Six leads enter a drone motor controller through one notch in its 3 mm case wall, and this part must keep out hose water, dust and fertiliser while the arm shakes. The notch is open at the case's joint face, 35 mm wide there, 32 mm wide at its floor 19 mm further in, with 2 mm corner radii; from the middle of the open edge, the lead centres are two of 8 mm at 10 mm to either side and 5.5 mm deep, one of 4 mm between them, and three of 6 mm in a row 14 mm deep, at the middle and 9 mm to either side. A flat gasket closes the open edge, and 12,000 are needed each year.

One rubber block that fills the notch replaces six separate glands, for which the notch has no room. EPDM suits weather, water and fertiliser, and compression moulding gives all six holes at once.

The block is 5 mm thick, more than the wall, to give each lead some length to seal on. Each hole is full lead size at the outer face and for 2 mm in, which guides the lead. It then narrows over 3 mm to 84% of that size: 6.7 mm on an 8 mm lead, 5.0 mm on a 6 mm one and 3.4 mm on a 4 mm one. The narrow inner edge grips the lead.

The outline follows the notch exactly and is glued in, so shaking leads cannot work it loose. The thinnest rubber is 1.5 mm, between the 8 mm holes and the open edge, where the gasket backs it.

The part in FreeCAD (millimetres):

```python
"""Lead seal. Fills the notch in the case; z runs along the leads, and each hole narrows inward to grip its lead."""

import FreeCAD as App
import Part
from FreeCAD import Vector

ESC_LEADS = [(10, 5.5, 8), (-10, 5.5, 8), (0, 5.5, 4), (-9, 14, 6), (0, 14, 6), (9, 14, 6)]  # plus, minus, signal, three phases

ESC_NOTCH = [(-17.5, 0), (17.5, 0), (16, 19), (-16, 19)]

outline = Part.makePolygon([Vector(x, y, 0) for x, y in ESC_NOTCH + ESC_NOTCH[:1]])
seal = Part.Face(outline).extrude(Vector(0, 0, 5))
corners = [e for e in seal.Edges if e.CenterOfMass.y > 18.9 and abs(e.CenterOfMass.z - 2.5) < 0.01]
seal = seal.makeFillet(2, corners)

for y, z, d in ESC_LEADS:
    grip = Part.makeCone(0.42 * d, d / 2, 3, Vector(y, z, 0))
    mouth = Part.makeCylinder(d / 2, 2, Vector(y, z, 3))
    seal = seal.cut(grip.fuse(mouth))

result = seal
Part.show(result)
```
